Radio noise leaks from the slit between a power supply's steel lid and the roof of its bay. Bridge it with a sprung contact at two points.

Heights count from the case's floor, y from its front. The lid's underside is at 37.7 mm, its top at 38.5, and the bay's roof at 40.5. The lid has two windows, each 6.6 wide and 14.6 long, centred at y 36.3 and at 19.3 and 30.3 mm from the left side. Behind them the lid's underside is free back to y 55.

The unit slides in backwards and comes out forwards, many times, and the contact must not snag either way. Each point should press with 1 to 5 N. The lid is galvanised steel, and the plant can spot-weld. Quantity: 300,000 a year.

I make both contacts as one piece, so there is one part to place: a foot across the back with two fingers, each 5.4 mm wide, running forward through the windows. Stainless 301 strip of 0.3 mm stays bright and springy. A progressive die cuts and forms it, and the foot is spot-welded under the lid.

Each finger is an arch with a crest radius of 6.5 mm. Free, it stands at 41.2 mm, so the bay's roof presses it down by about 0.7. I estimate 2 to 4 N a finger, to be measured on samples.

Both flanks slope at about 39 degrees, so the bay's edge rides up going in and coming out. The fixed foot is at the back, which enters first, so friction on the way in pulls the finger straight and can't buckle it. The front tip reaches 1.5 mm under the lid past the window. It is free to dip as the arch is pressed down, and no loose end can hook on the bay.

CAD program (CadQuery, mm):

```python
"""Earth spring. Its fingers press on the bay's roof with 2 to 4 N each. Its foot is welded under the cover, and its tips lie under it."""

import math

import cadquery as cq

HEIGHT = 38.5
COVER_T = 0.8
CEILING = HEIGHT - COVER_T
FINGERS, FINGER_W, SPRING_T, SPRING_END = (19.3, 30.3), 5.4, 0.3, 54
FINGER_WINDOW, FINGER_Y = (6.6, 14.6), 36.3

z, front, root = CEILING - SPRING_T / 2, FINGER_Y - FINGER_WINDOW[1] / 2, FINGER_Y + FINGER_WINDOW[1] / 2

# The arch's middle line: its slope, bend radii and bend centres
run, rise = root - 0.6 - FINGER_Y, 5.4
slope = math.atan2(rise, run)
foot_r, top_r = 4 * SPRING_T + SPRING_T / 2, 6.5 + SPRING_T / 2
foot_y, foot_z = run + foot_r * math.tan(slope / 2), z + foot_r
top_z = z + rise - top_r / math.cos(slope)


def bends(d):
    """The ends of the three bends, from front to root, at a distance d above the middle line."""
    rf, rt = foot_r - d, top_r + d
    half = [
        (foot_y, foot_z - rf),
        (foot_y - rf * math.sin(slope), foot_z - rf * math.cos(slope)),
        (rt * math.sin(slope), top_z + rt * math.cos(slope)),
    ]
    return [(FINGER_Y - y, h) for y, h in half] + [(FINGER_Y + y, h) for y, h in reversed(half)]


upper, lower = bends(SPRING_T / 2), bends(-SPRING_T / 2)

spring = (
    cq.Workplane("XY")
    .box(FINGERS[1] - FINGERS[0] + 2 * FINGER_W, SPRING_END - root - 4, SPRING_T)
    .edges("|Z")
    .fillet(1)
    .translate(((FINGERS[0] + FINGERS[1]) / 2, (root + 4 + SPRING_END) / 2, z))
)
for x in FINGERS:
    finger = (
        cq.Workplane("YZ", origin=(x, 0, 0))
        .moveTo(front - 1.5, z + SPRING_T / 2)
        .lineTo(*upper[0])
        .tangentArcPoint(upper[1], relative=False)
        .lineTo(*upper[2])
        .tangentArcPoint(upper[3], relative=False)
        .lineTo(*upper[4])
        .tangentArcPoint(upper[5], relative=False)
        .lineTo(SPRING_END - 1, z + SPRING_T / 2)
        .lineTo(SPRING_END - 1, z - SPRING_T / 2)
        .lineTo(*lower[5])
        .tangentArcPoint(lower[4], relative=False)
        .lineTo(*lower[3])
        .tangentArcPoint(lower[2], relative=False)
        .lineTo(*lower[1])
        .tangentArcPoint(lower[0], relative=False)
        .lineTo(front - 1.5, z - SPRING_T / 2)
        .close()
        .extrude(FINGER_W / 2, both=True)
    )
    spring = spring.union(finger)

result = spring
```
